- The turning shaft of a prosthetic wrist: it carries the hand and is driven by a gear.
- Datum: the face that the hand is bolted to; distances run toward the elbow.
- Hand side: a neck with a 14 mm bore, and three M3 screws at 11 mm radius, 120° apart.
- Front bearing 15 × 24 × 5 mm at 8 to 13 mm; rear bearing 12 × 21 × 5 mm at 32.5 to 37.5 mm.
- Between them a gear at 25.5 to 30 mm, on a slipping ring for a 14 mm shaft. The gear also takes a pull on the hand, 20 N, and needs a stop behind it. Ahead of it a thrust washer 14.2 × 19 × 0.5 mm, at 25 to 25.5 mm, bears on the housing.
- A 3 mm stop dowel at 16 mm radius points toward the elbow. Seen from there, it stands 30° anticlockwise from one of the screws.
- The fixed housing starts at 7.5 mm; the wrist's outside diameter is 45 mm.
- The leads' plugs pass through the middle, and need a bore of 10 mm.
- Load: 200 N across, 87 mm ahead of the datum; torque 2.1 N m.
- 240 a year.

The plugs set a 10 mm bore and the bearings set the outside, so the question is whether the wall is enough. At the front bearing the moment is 200 N × 98 mm = 19.6 N m. A tube of 15 / 10 mm has a section modulus of 266 mm³, which gives 74 MPa. Aluminium 6061-T6 bears that with room to spare, at a third of steel's mass.

The shaft steps down from 15 to 14 to 12 mm, so front bearing, gear and rear bearing all go on from the elbow's end. A circlip groove of 13.4 mm holds the gear, where the moment has fallen to about 4 N m.

The flange is in one piece with the shaft. It is 7 mm thick, enough for the M3 threads and the dowel. Its pilot of 13.9 mm centres the neck.

Everything but the flange's four holes is round about the axis, so it is turned; those holes are drilled, then three of them are tapped and the dowel's is reamed for a press fit. Seats, groove and bore are cut in one chucking, which keeps both bearings in line.

The part in CadQuery (millimetres):

```python
"""Wrist spindle. Hollow for the leads. Its flange is the grey ring behind the neck, and its pilot centres the neck.
z runs toward the elbow, and the face that the hand is bolted to lies at z = -28. The hand's y is y here, and its z is -x."""

import math
import cadquery as cq

SEAT = 0.1  # the pilot's play in the neck's bore, and the gap between the step to 14 mm and the thrust washer
LEAD_IN = 0.3  # the chamfer where a piece enters
AXLE = 3
WRIST_D = 45
WRIST_BORE, NECK_BORE, NECK_PILOT = 10, 14, 2  # the plugs of supply and wrist motor pass the spindle
WRIST_SCREW_R, WRIST_SCREW_ANGLES = 11, (30, 150, 270)
FLANGE_X = (-28, -21)
FLANGE_ROUND = 2
FRONT_BALL, REAR_BALL = dict(bore=15, outer=24, width=5, at=-20), dict(bore=12, outer=21, width=5, at=4.5)  # 6802 and 6801: 200 N on the palm puts 1000 and 800 N on them, under their static 1250 and 1040
HOUSING_X = (-20.5, -3)
STOP_R = 16
STOP_ANGLE = -90
GEAR_X, CLIP_GROOVE, SPINDLE_END = (-2.5, 2), 13.4, REAR_BALL["at"] + REAR_BALL["width"]  # DIN 471 14
THRUST_WASHER = dict(bore=14.2, outer=19, width=0.5, at=HOUSING_X[1])
GEAR_SEAT = 14


def polar(radius, angle):
    return radius * math.cos(math.radians(angle)), radius * math.sin(math.radians(angle))


def turned(profile):
    """A solid of revolution about z from (diameter, z) corners."""
    return cq.Workplane("XZ").polyline([(d / 2, z) for d, z in profile]).close().revolve(360, (0, 0, 0), (0, 1, 0))


WRIST_SCREWS = [polar(WRIST_SCREW_R, a) for a in WRIST_SCREW_ANGLES]  # y and z on the hand


def spindle_profile():
    (a, b), step, seat, pilot = FLANGE_X, THRUST_WASHER["at"] - SEAT, GEAR_X[1] + 0.05, NECK_BORE - SEAT
    bore, front = FRONT_BALL["bore"], FRONT_BALL["at"]
    rear_bore, rear = REAR_BALL["bore"], REAR_BALL["at"]
    return [(pilot - 2 * LEAD_IN, a - NECK_PILOT), (pilot, a - NECK_PILOT + LEAD_IN), (pilot, a), (WRIST_D - 5, a), (WRIST_D, a + 2.5), (WRIST_D, b - 1), (WRIST_D - 2, b), (bore + 2.5, b), (bore + 2.5, front),
            (bore, front), (bore, step - LEAD_IN), (bore - 2 * LEAD_IN, step), (GEAR_SEAT, step), (GEAR_SEAT, seat), (CLIP_GROOVE, seat), (CLIP_GROOVE, seat + 1.1), (GEAR_SEAT, seat + 1.1),
            (GEAR_SEAT, rear - 0.4), (GEAR_SEAT - 0.4, rear - 0.2), (rear_bore, rear - 0.2), (rear_bore, SPINDLE_END - LEAD_IN), (rear_bore - 2 * LEAD_IN, SPINDLE_END)]


spindle = turned([(WRIST_BORE, FLANGE_X[0] - NECK_PILOT), *spindle_profile(), (WRIST_BORE, SPINDLE_END)])
spindle = spindle.edges("%CIRCLE").filter(lambda e: e.radius() > WRIST_D / 2 - 0.01).fillet(FLANGE_ROUND)

flange_face = cq.Workplane("XY", origin=(0, 0, FLANGE_X[0]))
flange_width = FLANGE_X[1] - FLANGE_X[0]
screw_holes = flange_face.pushPoints([(-z, y) for y, z in WRIST_SCREWS]).circle(3 / 2).extrude(flange_width)
stop_hole = flange_face.pushPoints([polar(STOP_R, STOP_ANGLE)]).circle(AXLE / 2).extrude(flange_width)

result = spindle.cut(screw_holes).cut(stop_hole)
```
